Between a small pinion and the large program ring of a toy robot, one gear must carry the drive across.

Heights are in mm above the gearbox plate.

1. Ring: 78 teeth, module 1, 48 from the idler's axis, teeth at 2.5 to 6.7.
2. Pinion: 10 teeth, module 1, 14 from the axis, at the same heights.
3. Post: 5.05 across, ending at 4.3. A screw there has an 8 flange, and its head rises to 6.2.
4. The ring's rim passes over the gear's teeth at 6.7, and its pegs pass over the post at 6.9.
5. When a child holds the ring, a clutch limits the tooth force to 28 N. Otherwise the gear turns slowly and without oil.
6. 100,000 a year.

Both centre distances give 18 teeth of module 1. Injection-moulded acetal suits slow, dry running on a plastic post.

The tight place is above the gear, where the ring's rim and pegs sweep past. I stop the teeth at 6.0 mm, which leaves 0.7 mm under the rim and room for a gate mark on the face. The screw's flange sinks into a 9 mm recess, 1.9 mm deep, so the head stays below the pegs.

The recess shortens the bearing, so an 8.4 mm boss carries it down towards the plate. This gives 3.9 mm of bore on the post, with 0.4 mm of total end float between plate and flange.

The teeth are 3.5 mm wide. With a form factor of 0.31, the held load gives 28 / (3.5 × 1 × 0.31) = 26 MPa at the root, which acetal can carry.

CAD program (CadQuery, mm):

```python
"""Ring idler. Z = 0 lies 9 mm above the gearbox plate, so the brief's heights are Z + 9."""

import math
import cadquery as cq


def polar(radius, angle):
    return radius * math.cos(math.radians(angle)), radius * math.sin(math.radians(angle))


PLAY = 0.2
GAP = 0.2
FLANGE_D = 8
RIM_BACK = -2.3
GEAR_BACK = -6.5
M = 1
RING_IDLER_T = 18
SCREW_POST = 5
IDLER_SEAT = RIM_BACK - 2.4
PLATE_Z = -9


def teeth(plane, count, module=M):
    """20 degree involute teeth with backlash for moulding; the first tooth points along X."""
    pitch, involute = module * count / 2, lambda a: math.tan(a) - a
    base, tip, root = pitch * math.cos(math.radians(20)), pitch + 0.95 * module, pitch - 1.25 * module
    half = lambda r: math.degrees((math.pi / 4 - 0.05) * module / pitch + involute(math.radians(20)) - involute(math.acos(base / r)))
    neck = half(base)
    outline = plane.moveTo(*polar(root, -neck))
    for k in range(count):
        at = lambda r, a: polar(r, k * 360 / count + a)
        outline = (
            outline.lineTo(*at(base, -neck))
            .threePointArc(at(pitch, -half(pitch)), at(tip, -half(tip)))
            .lineTo(*at(tip, half(tip)))
            .threePointArc(at(pitch, half(pitch)), at(base, neck))
            .lineTo(*at(root, neck))
            .lineTo(*at(root, 360 / count - neck))
        )
    return outline.close()


face = RIM_BACK - 0.7
gear = (
    teeth(cq.Workplane("XY", origin=(0, 0, GEAR_BACK)), RING_IDLER_T)
    .extrude(face - GEAR_BACK)
    .faces("<Z")
    .workplane(origin=(0, 0, GEAR_BACK))
    .circle(8.4 / 2)
    .extrude(GEAR_BACK - (PLATE_Z + GAP))
    .faces(">Z")
    .workplane(origin=(0, 0, face))
    .cboreHole(SCREW_POST + PLAY, FLANGE_D + 1, face - (IDLER_SEAT - GAP))
)

result = gear
```
